Both arms of a serving figure have the same shape: they hang from the sleeve, bend at the elbow and rise to the hand. A vertical plane along the arm parts the skin, and this half covers the inner side of the left arm and the outer side of the right, so 400 are needed a year.

Reach is measured from the upper arm's axis, height from the floor. The upper end goes into a sleeve 66 mm wide inside, whose edge is at 965 mm, and sits on a disc 56 mm across from 966 to 976. The lower end meets the hand at a reach of 207, where the arm is 48 mm wide and about 50 high; the hand's spigot there is 42 wide and 44 high. Between disc and spigot, an ABS strip 10 mm wide and 5 deep lies behind each of the two seams, bonded to both halves. A steel core inside takes the tray's load, so the skin bears only handling.

With the load in the core, the skin needs only shape and a clean surface. I form it from ABS, 2.5 mm thick, and paint it. The parting plane runs through the widest line of the arm, so the half draws straight off its tool, elbow included, with 2 degrees of draft at the edges.

The upper arm is 62 mm across, which leaves 2 mm to the sleeve at each side. It runs up to 978 mm, 13 mm inside the sleeve, so the cut edge is hidden and the whole disc is covered for bonding. At the wrist it stops 0.3 mm short of the hand, and along the seam 0.15 mm short of the parting plane, for a thin filled joint; the strips behind it hold the halves together. Its hollow end closes over the hand's spigot, which lines up the two surfaces.

CAD program (CadQuery, mm):

```python
"""Arm shell A. The inner half of the left arm, and the outer half of the right."""

import math
import cadquery as cq

SEAM = 0.15  # each half stops this short of the parting plane
DRAFT = 2
ARM_WALL = 2.5
ARM_TOP = 978
WRIST = 207
ARM_ROWS = [  # reach and height of the outer edge, the same of the inner edge, half width
    (-31, 1010, 31, 1010, 31), (-31, 972, 31, 972, 31), (-31, 933, 33, 941, 32), (-31, 892, 35, 917, 33), (-30, 853, 38, 900, 33),
    (-18, 826, 43, 892, 33), (10, 816, 51, 889, 33), (50, 823, 67, 891, 32), (98, 842, 97, 899, 30), (152, 867, 144, 916, 27),
    (207, 892, 201, 940, 24), (262, 916, 260, 964, 23)]


def sin(angle):
    return math.sin(math.radians(angle))


def cos(angle):
    return math.cos(math.radians(angle))


def block(x0, x1, y0, y1, z0, z1):
    return cq.Workplane("XY", origin=(x0, y0, z0)).box(x1 - x0, y1 - y0, z1 - z0, centered=False)


def blend(points, t):
    """The place at t (0 at the first point, 1 at the next) on the fair curve that these points steer."""
    i = min(int(t), len(points) - 2)
    f, b, c = t - i, points[i], points[i + 1]
    a = points[i - 1] if i else [2 * p - q for p, q in zip(b, c)]
    d = points[i + 2] if i + 2 < len(points) else [2 * q - p for p, q in zip(b, c)]
    weights = ((1 - f) ** 3, 4 - 6 * f * f + 3 * f ** 3, 1 + 3 * f + 3 * f * f - 3 * f ** 3, f ** 3)
    return tuple(sum(w * v for w, v in zip(weights, values)) / 6 for values in zip(a, b, c, d))


def faired(points, steps):
    return [blend(points, k / steps) for k in range((len(points) - 1) * steps + 1)]


def steering(rows):
    """The points that steer a fair curve through these rows."""
    points = list(rows)
    for _ in range(30):
        points = [tuple(p + want - have for p, want, have in zip(points[k], row, blend(points, k))) for k, row in enumerate(rows)]
    return points


def oval(angle, flat):
    """A point of half an oval, 2 wide and 1 deep, that is drafted at both ends; the angle runs from its middle."""
    across = sin(angle) / cos(DRAFT)
    round_ = max(abs(across) - flat, 0) / (1 - flat) * cos(DRAFT)
    return across, (math.sqrt(1 - round_ ** 2) - sin(DRAFT)) / (1 - sin(DRAFT))


def arch(x0, z0, x1, z1, depth, flat=0, steps=24):
    """Half an oval toward -y, whose ends run on past the parting plane."""
    step = (180 - 2 * DRAFT) / steps
    past = math.radians(step)
    turns = [(-1 - past * sin(DRAFT), -past), *(oval(DRAFT - 90 + k * step, flat) for k in range(steps + 1)), (1 + past * sin(DRAFT), -past)]
    return [((x0 + x1 + u * (x1 - x0)) / 2, -depth * v, (z0 + z1 + u * (z1 - z0)) / 2) for u, v in turns]


def lofted(grid, inset):
    """The solid behind a grid of sections that arch toward -y, moved in by inset."""
    grid, wires = [[cq.Vector(p) for p in row] for row in grid], []
    for i, row in enumerate(grid):
        before, after, points = grid[max(i - 1, 0)], grid[min(i + 1, len(grid) - 1)], []
        for k, point in enumerate(row):
            inward = (after[k] - before[k]).cross(row[min(k + 1, len(row) - 1)] - row[max(k - 1, 0)]).normalized()
            if i in (0, len(grid) - 1):  # the end sections stay flat
                across = (row[-1] - row[0]).cross(cq.Vector(0, 1, 0)).normalized()
                inward = inward - across * inward.dot(across)
                inward = inward / inward.dot(inward)
            points.append(point + inward * inset)
        wires.append(cq.Wire.assembleEdges([
            cq.Edge.makeSpline(points, parameters=[float(k) for k in range(len(points))]),
            cq.Edge.makeLine(points[-1], points[0])]))
    return cq.Workplane(obj=cq.Solid.makeLoft(wires))


def arm_body(inset=0):
    """The half of an arm toward -y: x is its reach from the shoulder."""
    rows = faired(steering(ARM_ROWS), 3)[:-1][::-1]
    return lofted([arch(*row, steps=16) for row in rows], inset)


result = (
    arm_body()
    .intersect(block(-60, WRIST - 2 * SEAM, -60, -SEAM, 700, ARM_TOP))
    .cut(arm_body(ARM_WALL))
)
```
